The middle shaft of a two-stage gearbox in a robot's wheel drive. It takes torque from a large gear and hands it to the wheel's gear: 3.6 N m steadily, 7.2 N m at peak, 520 rpm, both directions, in grease.

Stations along the axis, from the outer face of the first bearing:

- 0 to 8 and 44 to 52 mm: ball bearings 12 x 28 x 8.
- 12 to 28 mm: the wheel's gear, 80 teeth, module 1.5, 20°, case-hardened, at 75 mm centres.
- 29 to 41 mm: the large gear, 125 mm pitch diameter, bore 15 mm, parallel key 5 x 5 x 10. It must be held endwise and come off for service.

We need 120 a year.

At 75 mm centres and module 1.5 an 80-tooth gear needs a 20-tooth pinion. Its root diameter is 26 mm. I cut it in one piece with the shaft, which saves a key and a joint at the place with the highest tooth force, 7.2/0.015 = 480 N. Turned, hobbed, case-hardened 16MnCr5 with ground seats matches the gear it runs against.

The teeth run from 11 to 29 mm, 1 mm past the mating gear on each side. The shaft beside them is 16 and 15 mm thick, below the root, so the hob runs out freely. The pinion's end face is also the shoulder for the large gear, and a circlip at 41 mm holds its other side.

The 15 mm seat has a keyway 3 mm deep; the key sees 960/(2 x 5) = 96 MPa at peak. Both ends step down to 12 mm, and those steps locate the bearings.

CAD program (FreeCAD, mm):

```python
"""Countershaft, along z. The outer face of the first bearing, station 0, lies at z = 6, so every station is 6 mm higher here."""

import math
import FreeCAD as App
import Part
from FreeCAD import Vector

PINION = 20
OUTPUT_MODULE = 1.5
BACKLASH = 0.1
CASE_FLOOR = 14
CASE_RIM = 50
OUTPUT_Z, FIRST_Z, FIRST_W = 18, 35, 12
TIGHT = 0.01
SLIP = 0.02
KEYS = {"First gear key": (5, 10, 15, 3, FIRST_Z + FIRST_W / 2)}
CLIPS = {"First gear circlip": (14.3, 1, FIRST_Z + FIRST_W + 0.05)}
COUNTERSHAFT = (6, (12 + TIGHT, CASE_FLOOR), (16, OUTPUT_Z - 1), (OUTPUT_MODULE * (PINION + 2), FIRST_Z), (15 - SLIP, CASE_RIM), (12 + TIGHT, CASE_RIM + 8))


def turned(profile):
    """Revolves (radius, z) corners about z."""
    corners = [Vector(r, 0, z) for r, z in profile]
    half = Part.Face(Part.makePolygon(corners + corners[:1]))
    return half.revolve(Vector(0, 0, 0), Vector(0, 0, 1), 360)


def stepped(start, *steps, edge=0.4):
    """The outline of a shaft, with a lead-in on each shoulder."""
    radii, outline = [0, *(d / 2 for d, _ in steps), 0], [(0, start)]
    for k, (_, stop) in enumerate(steps, 1):
        r = radii[k]
        outline += [(r - edge, start), (r, start + edge)] if r > radii[k - 1] + edge else [(r, start)]
        outline += [(r, stop - edge), (r - edge, stop)] if r > radii[k + 1] + edge else [(r, stop)]
        start = stop
    return [*outline, (0, start)]


def keyway(name):
    width, length, shaft, depth, z = KEYS[name]
    x, r, h = shaft / 2 - depth, width / 2, (length - width) / 2
    a, b = Vector(x, r, z - h), Vector(x, r, z + h)
    c, d = Vector(x, -r, z + h), Vector(x, -r, z - h)
    outline = Part.Wire([
        Part.makeLine(a, b),
        Part.Arc(b, Vector(x, 0, z + length / 2), c).toShape(),
        Part.makeLine(c, d),
        Part.Arc(d, Vector(x, 0, z - length / 2), a).toShape(),
    ])
    return Part.Face(outline).extrude(Vector(depth + 1, 0, 0))


def clip_groove(name):
    d, t, z = CLIPS[name]
    return turned([(d / 2, z - 0.05), (d, z - 0.05), (d, z + t + 0.05), (d / 2, z + t + 0.05)])


def teeth(module, count, z):
    """Involute spur teeth of 20 degrees, the first on +x."""
    pitch, pressure = module * count / 2, math.radians(20)
    base, root, tip = pitch * math.cos(pressure), pitch - 1.25 * module, pitch + module

    def point(r, tooth, hand):
        roll = math.acos(base / max(r, base))
        half = (math.pi * module / 2 - BACKLASH) / (2 * pitch) + math.tan(pressure) - pressure - math.tan(roll) + roll
        angle = 2 * math.pi * tooth / count + hand * half
        return Vector(r * math.cos(angle), r * math.sin(angle), z)

    edges = []
    for k in range(count):
        a, b = ([point(r, k, hand) for r in (root, base, (base + tip) / 2, tip)] for hand in (-1, 1))
        edges += [
            Part.makeLine(a[0], a[1]),
            Part.Arc(a[1], a[2], a[3]).toShape(),
            Part.makeLine(a[3], b[3]),
            Part.Arc(b[3], b[2], b[1]).toShape(),
            Part.makeLine(b[1], b[0]),
            Part.makeLine(b[0], point(root, k + 1, -1)),
        ]
    return Part.Face(Part.Wire(edges))


shaft = turned(stepped(*COUNTERSHAFT))
height = FIRST_Z - OUTPUT_Z + 1
gaps = Part.makeCylinder(OUTPUT_MODULE * PINION, height, Vector(0, 0, OUTPUT_Z - 1))
gaps = gaps.cut(teeth(OUTPUT_MODULE, PINION, OUTPUT_Z - 1).extrude(Vector(0, 0, height)))
shaft = shaft.cut(gaps)
shaft = shaft.cut(clip_groove("First gear circlip"))
shaft = shaft.cut(keyway("First gear key"))

result = shaft
Part.show(result)
```
